- Lines the opening where a hoist tape passes down through an aluminium deck.
- The tape is bare steel, 20 x 0.1 mm, carries 24 V, runs at 1.5 m/s and may sway. It must not touch the deck, and fingers should be kept from it.
- Datum: the tape's centre; x across its flat face, y along its width.
- Deck: 3 mm thick, opening 20 mm in x by 34 mm in y, M4 nuts at x ±21, screwed from below.
- When the hoist is fully up, the tape's end fitting stops 11 mm under the deck.
- Needed: 4,000 a year.

Touching is allowed here, shorting is not, so the guard must insulate and let steel slide. Acetal does both. The shape is flat, so it is laser cut from 3 mm sheet without any tool.

The slot is 10 x 28 mm. It leaves 5 mm on either face of the tape and 4 mm at each edge, enough for normal sway. A swaying tape meets plastic well before the deck, whose opening lies 5 mm further out in x and 3 mm in y. The slot's corners have a 2 mm radius.

Outside, the plate measures 58 x 38 mm, so it covers the deck's opening all round and reaches past the two screws. With low screw heads under it, the whole takes about 5 mm of the 11 mm above the tape's end fitting.

CAD program (FreeCAD, mm):

```python
"""Tape guard."""

import FreeCAD as App
import Part
from FreeCAD import Vector

SHEET = 3  # the guard's thickness
CLEAR = {3: 3.4, 4: 4.5, 5: 5.5, 6: 6.6, 8: 9}  # clearance holes
TAPE_GUARD, GUARD_SLOT, GUARD_PITCH = (58, 38, 6), (10, 28, 2), 42  # keeps the live tape off the deck, and fingers out


def pair(pitch, at=(0, 0)):
    return [(at[0] - pitch / 2, at[1]), (at[0] + pitch / 2, at[1])]


def rounded_plate(width, height, radius, thickness):
    """A plate with round corners, centred on the origin, that stands on XY."""
    box = Part.makeBox(width, height, thickness, Vector(-width / 2, -height / 2, 0))
    corners = [e for e in box.Edges if e.BoundBox.ZLength > thickness / 2]
    return box.makeFillet(radius, corners)


def holes(shape, spots, diameter, depth):
    """Holes that go in from XY upwards."""
    for x, y in spots:
        shape = shape.cut(Part.makeCylinder(diameter / 2, depth, Vector(x, y, 0)))
    return shape


guard = rounded_plate(*TAPE_GUARD, SHEET)
guard = guard.cut(rounded_plate(*GUARD_SLOT, SHEET))
guard = holes(guard, pair(GUARD_PITCH), CLEAR[4], SHEET)

result = guard
Part.show(result)
```
